- 200 a year, for the frame of a laser that stands on a machine bed.
- The part links the frame's two low rods to the rear foot and passes on about half the weight, at most 120 N.
- Rods: 20 f7, parallel, 135 apart. The part slides along them at assembly and then stays put.
- Foot: it bears on the part's front face, held by two M5 x 20 screws that run along the rods. They are 64 apart, centred between the rods and 3 mm above the rods' centre line. The foot's threads take 9 mm of screw. Its contact face reaches 9 mm above the screws, and its sole's centre is 15 mm ahead of the face.
- Above: a rubber bellows, at least 29 mm over the rods' centre line. Below: the bed, 30 mm under it.
- Dry indoor air.

A plain bar across both rods does this job. I mill it from 6061, 175 x 30 x 22 mm. It reaches 15 mm above and below the rods' centres, so it clears the bellows by at least 14 mm and the bed by 15.

Each rod runs in a 20 H7 bore with a slit to the bar's end. An M4 screw from above, outside the rod, pinches it, so both can be reached with the foot in place.

The foot's load acts 15 mm ahead of the face, which gives 120 x 15 = 1,800 N mm. The foot turns about its upper edge, 9 mm above the screws, so they share 200 N, little for M5. Their heads go into 11 mm deep counterbores from the rear. That leaves 11 mm of bar under each head, and a 20 mm screw then reaches the 9 mm into the foot.

The model, in FreeCAD:

```python
"""Foot carrier.

x runs across from the near rod's centre, y along the rods from the front face rearward, z up from the bed.
The rods' centre line lies at z = 30.
"""

import FreeCAD as App
import Part
from FreeCAD import Vector

X, Y, Z = Vector(1, 0, 0), Vector(0, 1, 0), Vector(0, 0, 1)
CLEAR = {4: 4.5, 5: 5.5}
COUNTERBORE = {4: 8, 5: 9.5}
SINK = {m: m + 0.4 for m in COUNTERBORE}
LEAD_IN = 0.5
ROD_D = 20
ROD_Z, FAR_X = 30, 135
RODS = [(0, ROD_Z), (FAR_X, ROD_Z)]
KEEL, DECK = 15, 45  # underside and top of the carriers
SLIT = 1
CARRIER_T, CARRIER_END, CARRIER_R, PINCH_X = 22, 20, 12, 15
CARRIER_PINCHES = [(x, DECK, Z, DECK - ROD_Z, SINK[4]) for x in (-PINCH_X, FAR_X + PINCH_X)]
FOOT_SCREWS, FOOT_SINK = [(FAR_X / 2 + s * 32, 33) for s in (-1, 1)], 11


def drill(point, out, d, depth):
    return Part.makeCylinder(d / 2, depth, point, -out)


def lead_in(point, out, d):
    return Part.makeCone(d / 2 + LEAD_IN, d / 2, LEAD_IN, point, -out)


def counterbore(point, out, m, depth, sink):
    return [drill(point, out, CLEAR[m], depth), drill(point, out, COUNTERBORE[m], sink)]


def seats(centres, d, thickness):
    """Bores along y through a plate, with a lead-in at each end."""
    tools = []
    for x, z in centres:
        front, rear = Vector(x, 0, z), Vector(x, thickness, z)
        tools += [drill(front, -Y, d, thickness), lead_in(front, -Y, d), lead_in(rear, Y, d)]
    return tools


def slit(x, z, length, thickness):
    """A saw cut, from x along the bar."""
    return Part.makeBox(length, thickness, SLIT, Vector(x, 0, z - SLIT / 2))


def pinch_holes(m, pinches, thickness):
    tools = []
    for x, z, out, to_slit, sink in pinches:
        point = Vector(x, thickness / 2, z)
        tools += counterbore(point, out, m, to_slit, sink)
        tools.append(drill(point, out, m, 2 * to_slit))
    return tools


def straight_carrier():
    """A bar that grips the two low rods."""
    carrier = Part.makeBox(FAR_X + 2 * CARRIER_END, CARRIER_T, DECK - KEEL, Vector(-CARRIER_END, 0, KEEL))
    corners = [
        e for e in carrier.Edges
        if abs(e.CenterOfMass.z - KEEL) < 1e-6 and abs(e.CenterOfMass.y - CARRIER_T / 2) < 1e-6
    ]
    carrier = carrier.makeFillet(CARRIER_R, corners)
    carrier = carrier.cut(seats(RODS, ROD_D, CARRIER_T))
    carrier = carrier.cut([
        slit(-CARRIER_END, ROD_Z, CARRIER_END, CARRIER_T),
        slit(FAR_X, ROD_Z, CARRIER_END, CARRIER_T),
    ])
    return carrier.cut(pinch_holes(4, CARRIER_PINCHES, CARRIER_T))


carrier = straight_carrier()
for x, z in FOOT_SCREWS:
    carrier = carrier.cut(counterbore(Vector(x, CARRIER_T, z), Y, 5, CARRIER_T, FOOT_SINK))

result = carrier.removeSplitter()
Part.show(result)
```
